The rod carries thrust from a caulking gun's drive to its plunger, and the user draws it back by its rear end. Datum: the shoulder that bears on the plunger, with the rod fully forward; distances run rearward.

- Plunger: 1.5 mm thick, 5.2 mm hole. An M5 locknut up to 6.2 mm tall holds it. Nothing may stick out more than 8.5 mm ahead of the shoulder.
- Guides: 8.2 mm bores, the front one starting at 244 mm, the rear one ending at 310 mm.
- Brake: an 8.4 mm hole, opened to 10 mm at its rear face, at 323 mm. With the plunger off, the rod must not slip forward through it.
- The handle ends at 328 mm.

Thrust is 490 N; hardened edges grip the surface with up to 2.6 kN. The rear end must also hang the gun on a 25 mm ladder rung. We buy whole-millimetre bar. Outdoor use, 200,000 a year.

Stock 8 mm bar runs in the 8.2 mm guides without turning its whole length. Pinned over 244 mm, it buckles at about 7 kN, far above the thrust. I use drawn C45, zinc plated and not hardened; the gripping edges will mark it, and wear needs testing.

The tip is turned to M5 over 8.5 mm, so it ends level with the limit. A chamfer leads the shoulder into the guides and leaves a 6.8 mm face. On the plunger's 5.2 mm hole that is 15 mm², or 33 MPa at 490 N.

The straight part runs 338 mm, which clears the handle by 10 mm. There the bar bends 149 degrees into a hook. Its 19.5 mm centreline radius is over two bar diameters, and leaves 31 mm inside for the rung and a finger.

Just behind the brake the bar is pinched after plating. Two ears, 10.6 mm across, stand out and can't enter the 10 mm countersink.

The part in FreeCAD (millimetres):

```python
"""Rod. Behind the brake lever, a pinch squeezes an ear out of each side.

x runs rearward. The shoulder, the brief's datum, is at x = -250.8, so a distance in the brief is x + 250.8.
"""

import math

import FreeCAD as App
import Part
from FreeCAD import Vector

ROD_D = 8
SWIVEL_GAP = 0.8
OUTER_T = 2
REAR_T = 2.5
REAR_FACE = -SWIVEL_GAP - OUTER_T - REAR_T
CRADLE_L = 254
FRONT_FACE = REAR_FACE - CRADLE_L
PLUNGER_T = 1.5
DISH_H = 7
TIP_D = 5
TIP_L = 8.5
TIP_CHAMFER, SHOULDER_D, LEAD_L = 0.6, 6.8, 1  # both steps lead into the guides
HOOK_X, HOOK_R, HOOK_BEND, HOOK_TAIL, ROD_CHAMFER = 87, 19.5, 149, 17.5, 1
PINCH_X, PINCH_L, EAR_T = 78, 3, 1.4
PINCH_ROOT, PINCH_W = 6.2, 10.6  # across the ears' roots and tips, which can't pass the lever
SHOULDER = FRONT_FACE + DISH_H + PLUNGER_T

X_AXIS = Vector(1, 0, 0)


def hook_point(bend):
    angle = math.radians(bend)
    return Vector(HOOK_X + HOOK_R * math.sin(angle), 0, HOOK_R * (1 - math.cos(angle)))


def plain_rod():
    tip = SHOULDER - TIP_L
    body = SHOULDER + LEAD_L
    straight = [
        Part.makeCone(TIP_D / 2 - TIP_CHAMFER, TIP_D / 2, TIP_CHAMFER, Vector(tip, 0, 0), X_AXIS),
        Part.makeCylinder(TIP_D / 2, TIP_L - TIP_CHAMFER, Vector(tip + TIP_CHAMFER, 0, 0), X_AXIS),
        Part.makeCone(SHOULDER_D / 2, ROD_D / 2, LEAD_L, Vector(SHOULDER, 0, 0), X_AXIS),
        Part.makeCylinder(ROD_D / 2, HOOK_X - body, Vector(body, 0, 0), X_AXIS),
    ]

    section = Part.Face(Part.Wire(Part.makeCircle(ROD_D / 2, Vector(HOOK_X, 0, 0), X_AXIS)))
    bend = section.revolve(Vector(HOOK_X, 0, HOOK_R), Vector(0, -1, 0), HOOK_BEND)

    angle = math.radians(HOOK_BEND)
    along = Vector(math.cos(angle), 0, math.sin(angle))
    start = hook_point(HOOK_BEND)
    tail_l = HOOK_TAIL - ROD_CHAMFER
    tail = Part.makeCylinder(ROD_D / 2, tail_l, start, along)
    end = Part.makeCone(ROD_D / 2, ROD_D / 2 - ROD_CHAMFER, ROD_CHAMFER, start + along * tail_l, along)

    return straight[0].multiFuse(straight[1:] + [bend, tail, end]).removeSplitter()


def centred_box(length, width, height, centre):
    return Part.makeBox(length, width, height, centre - Vector(length, width, height) * 0.5)


sides = [
    centred_box(PINCH_L, ROD_D, ROD_D, Vector(PINCH_X, side * (PINCH_ROOT + ROD_D) / 2, 0))
    for side in (-1, 1)
]
ears = centred_box(PINCH_L, PINCH_W, EAR_T, Vector(PINCH_X, 0, 0))
upright = [e for e in ears.Edges if e.BoundBox.ZLength > EAR_T / 2]
ears = ears.makeFillet(EAR_T / 2, upright)

result = plain_rod().cut(sides[0]).cut(sides[1]).fuse(ears).removeSplitter()
Part.show(result)
```
